The front end of an X-ray generator stands on a two-wheel support whose height is set by hand. A plate on the generator guides and clamps the support. Positions are sideways and up from the generator's axis, in mm.

- It is screwed with M6 to four bars at (±57, ±46), whose spacers hold it 6 mm off the cowl's face.
- That face draws in cooling air through holes within 62 mm of the axis, and mustn't be blocked.
- The support has two steel uprights at ±33, each 20 wide and 15 deep, with a 6.6 slot along them. They slide up and down by 150 in front of the plate.
- M6 clamp screws pass through the slots from the front, at 67 below the axis.
- At full lift, a collision pushes the support back with 600 N, 257 below the axis. In bends it takes 130 N sideways.
- Outdoors, wet. 60 a year.

The collision is the hard case. At the lower bars it bends the plate with 600 × (257 - 46) = 127 N m. Milled 6061, 12 mm thick, carries that at low weight and doesn't rust.

Two grooves, 20.4 mm wide and 2 mm deep, run the plate's full height and keep the uprights parallel. The clamp screws go into M6 threads in the 10 mm that remains under the grooves. Below the bars the plate narrows to 94 mm and runs down to 88 mm under the axis, so the uprights bear on it below the clamps as well.

A window of 36 × 80 mm between the grooves lets air through to the cowl, and the 6 mm gap feeds the outer holes. The weakest section is at the clamp screws, with 600 × (257 - 67) = 114 N m on 82 mm of width. Taken as 10 mm thick, that is 83 MPa against a yield of about 240.

Outline, window, grooves and holes are all cut from the front in one set-up.

The model, in build123d:

```python
"""Front plate."""

from build123d import *

CLEAR = {3: 3.4, 4: 4.5, 5: 5.5, 6: 6.6, 8: 9}              # ISO 273 medium
SIDES = (-1, 1)
GEN_Z = 156
BARS = [(y, z) for y in (-57, 57) for z in (-46, 46)]
FRONT_T = 12
FRONT_Y = 66
FRONT_TOP = 56
FRONT_LEG = -88
FRONT_WINDOW = (36, 80)
UPRIGHT = (15, 20)
UPRIGHT_Y = 33
FRONT_CLAMP_Z = 89
SEAT, FRONT_GROOVE = 2, UPRIGHT[1] + 0.4                    # depth and width of the grooves that guide the uprights


def outline(corners):
    """A face through corners (u, v), or (u, v, radius) where one is rounded."""
    if sum(a[0] * b[1] - a[1] * b[0] for a, b in zip(corners, [*corners[1:], corners[0]])) < 0:
        corners = corners[::-1]
    with BuildSketch() as sketch:
        Polygon(*[c[:2] for c in corners], align=None)
        for c in corners:
            if len(c) > 2:
                fillet(sketch.vertices().sort_by_distance((*c[:2], 0))[0], c[2])
    return sketch.sketch


leg = UPRIGHT_Y + UPRIGHT[1] / 2 + 4
half = [(leg, FRONT_LEG, 3), (leg, -FRONT_TOP, 7), (FRONT_Y, -FRONT_TOP, 8), (FRONT_Y, FRONT_TOP, 8)]
with BuildPart() as p:
    extrude(outline(half + [(-u, v, r) for u, v, r in half[::-1]]), FRONT_T)
    with BuildSketch():
        RectangleRounded(*FRONT_WINDOW, 7)
        with Locations(*BARS):
            Circle(CLEAR[6] / 2)
        with Locations(*[(s * UPRIGHT_Y, FRONT_CLAMP_Z - GEN_Z) for s in SIDES]):
            Circle(6 / 2)
    extrude(amount=FRONT_T, mode=Mode.SUBTRACT)
    with Locations(*[(s * UPRIGHT_Y, 0, FRONT_T) for s in SIDES]):
        Box(FRONT_GROOVE, -4 * FRONT_LEG, 2 * SEAT, mode=Mode.SUBTRACT)

result = p.part
```
